Design the piece that closes the end of a drone's rotor pod and carries the motor. The same piece serves the pod's top and bottom, 200 a year.

Datum: the tube's end face. The tube is 75 mm outside. Its bore is 73.1 mm down to 8 mm, then 72.4 mm from 9 to 15 mm. Four 3.4 mm holes go through its wall 4.5 mm below the end, 90° apart and 45° from the lead's direction.

The motor stands on a hub 48 mm across, with a spigot of 29.94 mm that is 2 mm long. Vents cut the hub back to 23 mm from the axis where the lead passes, and opposite it. It has four M4 threads on a 40 mm circle, turned 22.5° from the lead's direction. The motor's 6 mm lead passes 26.5 mm from the axis, in a grommet made for an 8 mm hole.

Thrust is 66 N, away from the pod at the top and into it at the bottom; torque is 2.8 N m. Spray must stay out at the joint, but water that does get into the pod must be able to leave at the bottom.

A 3 mm plate with a 30 mm hole takes the motor's spigot, and a skirt 14 mm deep goes into the tube. All the fits are round and share one axis, so it is turned from 6061 bar.

The skirt follows the tube's two bores with 0.08 mm of play. Its O-ring groove, 70 mm across and 2 mm wide, lies 11.2 mm deep, behind the screw holes. A 1.5 mm cord in the 1.2 mm gap is squeezed by a fifth. The skirt's 63 mm bore leaves 5 mm of wall for four radial M3 threads. The torque puts 2.8 / 0.0375 / 4 = 19 N on each screw, and the thrust about 17 N. Their threads run through into the pod, past the O-ring, so the screws are set in thread sealant.

Two 8 mm holes lie opposite each other. One takes the lead's grommet. The other stays open at the bottom as a drain, and a blind grommet shuts it at the top, so one piece serves both ends.

The model, in build123d:

```python
"""Motor mount."""

import math
from build123d import *

CLEAR = {3: 3.4, 4: 4.5, 5: 5.5, 6: 6.6}  # clearance holes, ISO 273
POD_D = 75
POD_MOUTH, POD_SEAT = (73.1, 8), (72.4, 15)  # bore and depth: the O-ring passes the screw holes freely and seals behind them
MOUNT_T, MOUNT_PLUG, MOUNT_BORE, MOUNT_PLAY, MOUNT_SCREW_Z = 3, 14, 63, 0.08, -4.5
O_GROOVE_D = 70
O_GROOVE_W = 2
O_RING_Z = -11.2
LEAD_HOLE = 8
LEAD_Y = 26.5
DRAIN_Y = -LEAD_Y  # a second such hole, opposite the lead's, drains the pod through the lower mount; a blind grommet shuts it in the upper one
BASE_PILOT, BASE_PCD, BASE_CLOCK = (30, 2), 40, 22.5


def ring_of(count, diameter, start=0):
    """Evenly spaced spots on a circle."""
    return [(diameter / 2 * math.cos(a), diameter / 2 * math.sin(a)) for a in (math.radians(start + 360 * k / count) for k in range(count))]


def outline(plane, *corners):
    """A closed polygon on a plane."""
    with BuildSketch(plane) as shape:
        with BuildLine():
            Polyline(*corners, close=True)
        make_face()
    return shape.sketch


def circles(plane, diameter, spots):
    with BuildSketch(plane) as shape:
        with Locations(*spots):
            Circle(diameter / 2)
    return shape.sketch


MOUNT_PLUG_D, MOUNT_NECK_D, MOUNT_NECK = POD_SEAT[0] - MOUNT_PLAY, POD_MOUTH[0] - MOUNT_PLAY, POD_MOUTH[1] - 0.5
MOUNT_PILOT_D = BASE_PILOT[0]
BASE_SPOTS = ring_of(4, BASE_PCD, BASE_CLOCK)

plug, neck, groove = MOUNT_PLUG_D / 2, MOUNT_NECK_D / 2, O_GROOVE_D / 2
with BuildPart() as mount:
    revolve(outline(Plane.XZ, (MOUNT_PILOT_D / 2, MOUNT_T), (POD_D / 2, MOUNT_T), (POD_D / 2, 0), (neck, 0), (neck, 0.6 - MOUNT_NECK), (plug, -MOUNT_NECK),
                    (plug, O_RING_Z + O_GROOVE_W / 2), (groove, O_RING_Z + O_GROOVE_W / 2), (groove, O_RING_Z - O_GROOVE_W / 2), (plug, O_RING_Z - O_GROOVE_W / 2),
                    (plug, 1 - MOUNT_PLUG), (plug - 0.5, -MOUNT_PLUG), (MOUNT_BORE / 2, -MOUNT_PLUG), (MOUNT_BORE / 2, 0), (MOUNT_PILOT_D / 2, 0)), Axis.Z)
    extrude(circles(Plane.XY, CLEAR[4], BASE_SPOTS), amount=MOUNT_T, mode=Mode.SUBTRACT)
    extrude(circles(Plane.XY, LEAD_HOLE, [(0, LEAD_Y), (0, DRAIN_Y)]), amount=MOUNT_T, mode=Mode.SUBTRACT)
    with Locations((0, 0, MOUNT_SCREW_Z)), PolarLocations(plug, 4, 45):
        Cylinder(1.5, 14, rotation=(0, 90, 0), mode=Mode.SUBTRACT)

result = mount.part
```
